A mains-powered panel controller needs a case, 2,000 a year, to pass a 90 mm square cut-out in panels 1 to 5 mm thick and carry two boards at 0 to 45 °C. In millimetres from the panel's front face and the axis, the bezel has a 92 square cavity, an 84 square display board whose back is 2 forward, stops 5.5 forward, and windows 9 wide starting 3 forward, 25 either side of centre at top and bottom; the boards, 83 wide and 1.6 thick, enter from the front at heights −28.8 and 21.2, and a 2 thick rear plate ends 75 back on 2.2 tapping screws at 50 × 76, around connectors 77 × 69. At left and right a clamp slides in from behind on a 45° dovetail, 8 wide at the neck, 2.8 deep, whose three 0.5 teeth, pitch 1, stand 15 to 17 behind a nose 0.2 off the panel's back; each pulls with up to 85 N.

Rails, bosses, channels and catches all belong on one piece, so the case is moulded, in flame-rated ABS because mains runs inside. It is 89 mm square at the panel, 0.5 mm clear on each side, and draft of 0.5° narrows it towards the rear.

A 91.5 mm collar in front cannot pass the cut-out, so it takes the clamps' pull. Its four barbs are 0.8 mm proud and lap the bezel's windows by about 0.6 mm.

Rails leave at least 2 mm for each 1.6 mm board, and funnels at their front ends, 4 mm wide at the mouth and about 1.4 mm deep, guide the boards in. The side channels widen towards the rear with the draft, which lets the clamps enter easily. Each has seven notches: five panel positions, 1 mm apart, for three teeth. A slide on each side of the mould forms them. At the back, a 2 mm deep seat takes the plate round a 79 × 70 mm opening.

CAD program (CadQuery, mm):

```python
"""Case."""

from math import cos, radians, tan
import cadquery as cq

WALL, PLAY, DRAFT = 2, 0.2, 0.5
CASE, CASE_DEPTH, SHOULDER = 89, 75, 77
CHANNEL, CHANNEL_DEPTH = 8, 2.8
DOVETAIL, RACK_W, TOOTH, TOOTH_PITCH, TEETH = 45, 5, 0.5, 1, 7  # for panels 1 to 5 thick
COLLAR = 91.5
COLLAR_H = 5.5
COLLAR_R = 2
BARB, BARB_W, BARB_Z, BARB_SPAN = 0.8, 8, 3.2, 50
REAR_OPENING, REAR_SEAT = (79, 70), WALL - CASE_DEPTH
BOSS = 4.8
PILOT = 1.75
REAR_SCREWS = (50, 76)
NOSE_GAP = 0.2
PAWL_AT = 17
PAWL_TEETH = 3
RACK_Z = -1 - NOSE_GAP - PAWL_AT + (PAWL_TEETH - 1) * TOOTH_PITCH  # a tooth catches just before the nose meets the panel
PCB = 1.6
FRONT_Z = 2
BOARD_W = 83
POWER_Y, MEASURING_Y, RAIL, RAIL_L = -29.6, 20.4, (3.2, 2), 50


def channel_mouth(inset):
    """Half the channel's width at the case's side, with all faces moved in by inset."""
    return CHANNEL / 2 + inset * (tan(radians(DOVETAIL)) + 1 / cos(radians(DOVETAIL)))


def case_corners(z, inset):
    """The case's section at z, inset from its outside: a rebate at each corner, a dovetailed channel in each side."""
    inset -= z * tan(radians(DRAFT))
    side, shoulder, mouth = CASE / 2 - inset, SHOULDER / 2 - inset, channel_mouth(inset)
    quarter = [(side - CHANNEL_DEPTH, mouth + CHANNEL_DEPTH * tan(radians(DOVETAIL))), (side, mouth),
               (side, shoulder), (shoulder, shoulder), (shoulder, side)]
    half = quarter + [(-x, y) for x, y in reversed(quarter)]
    return half + [(-x, -y) for x, y in half]


def case_section(z, inset=0):
    corners = case_corners(z, inset)
    return (
        cq.Sketch()
        .polygon(corners + corners[:1])
        .vertices().filter(lambda v: abs(v.Center().y) > SHOULDER / 4).fillet(0.8)
        .reset()
        .moved(cq.Location((0, 0, z)))
    )


frame, levels = REAR_SEAT + WALL, (POWER_Y + PCB / 2, MEASURING_Y + PCB / 2)

# rails for the level boards, with a funnel at the mouth
rail_gap = PCB + 2 * PLAY + RAIL[1]
rails = (
    cq.Workplane("XY", origin=(0, 0, frame))
    .pushPoints([(x, y + dy) for y in levels
                 for x in (-BOARD_W / 2, BOARD_W / 2) for dy in (-rail_gap / 2, rail_gap / 2)])
    .rect(*RAIL)
    .extrude(RAIL_L, taper=DRAFT)
)
for y in levels:
    funnel = (
        cq.Workplane("YZ", origin=(0, y, frame + RAIL_L))
        .polyline([(-2, 0), (0, -5), (2, 0)]).close()
        .extrude(CASE / 2, both=True)
    )
    rails = rails.cut(funnel)

case = cq.Workplane("XY").placeSketch(case_section(-CASE_DEPTH), case_section(0)).loft(ruled=True)

# collar inside the bezel
collar = (
    cq.Workplane("XY")
    .box(COLLAR, COLLAR, COLLAR_H, centered=(True, True, False))
    .edges("|Z").fillet(COLLAR_R)
)
collar_inside = (
    cq.Workplane("XY")
    .placeSketch(cq.Sketch().rect(COLLAR - 2 * WALL, COLLAR - 2 * WALL).vertices().fillet(1).reset())
    .extrude(COLLAR_H - FRONT_Z + 0.5, taper=1)
    .mirror("XY")
    .translate((0, 0, COLLAR_H))
)
case = case.union(collar).cut(collar_inside)

inside = cq.Workplane("XY").placeSketch(case_section(frame, WALL), case_section(WALL, WALL)).loft(ruled=True)
seat = cq.Workplane("XY").placeSketch(case_section(-CASE_DEPTH, WALL)).extrude(WALL)  # seat of the rear plate
case = case.cut(inside).cut(seat)

opening = (
    cq.Workplane("XY", origin=(0, 0, REAR_SEAT))
    .rect(*REAR_OPENING).extrude(WALL)
    .edges("|Z").fillet(2)
)
channel_backs = (  # round the channels
    cq.Workplane("XY", origin=(0, 0, REAR_SEAT))
    .pushPoints([(-REAR_OPENING[0] / 2, 0), (REAR_OPENING[0] / 2, 0)])
    .rect(3, 30).extrude(WALL)
    .edges("|Z").fillet(1)
)
case = case.cut(opening.cut(channel_backs)).union(rails)

bosses = (
    cq.Workplane("XY", origin=(0, 0, frame))
    .rarray(*REAR_SCREWS, 2, 2).circle(BOSS / 2)
    .extrude(4.5, taper=1)
)
pilots = (
    cq.Workplane("XY", origin=(0, 0, REAR_SEAT))
    .rarray(*REAR_SCREWS, 2, 2).circle(PILOT / 2)
    .extrude(7)
)
case = case.union(bosses).cut(pilots)

barb = (
    cq.Workplane("YZ")
    .polyline([(COLLAR / 2, BARB_Z), (COLLAR / 2 + BARB, BARB_Z),
               (COLLAR / 2 + BARB, BARB_Z + 0.6), (COLLAR / 2, COLLAR_H)])
    .close()
    .extrude(BARB_W / 2, both=True)
)
for x in (-BARB_SPAN / 2, BARB_SPAN / 2):
    side_barb = barb.translate((x, 0, 0))
    case = case.union(side_barb).union(side_barb.mirror("XZ"))

# ratchets for the panel clamps
floor = CASE / 2 - CHANNEL_DEPTH + (RACK_Z + TOOTH_PITCH) * tan(radians(DRAFT))
rack = cq.Workplane("XZ")
for i in range(TEETH):
    z = RACK_Z - i * TOOTH_PITCH
    rack = rack.polyline([(floor, z), (floor, z + TOOTH_PITCH * 0.9),
                          (floor - TOOTH - 0.1, z + 0.2), (floor - TOOTH - 0.1, z)]).close()
rack = rack.extrude(RACK_W / 2, both=True)
case = case.cut(rack).cut(rack.mirror("YZ"))

result = case
```
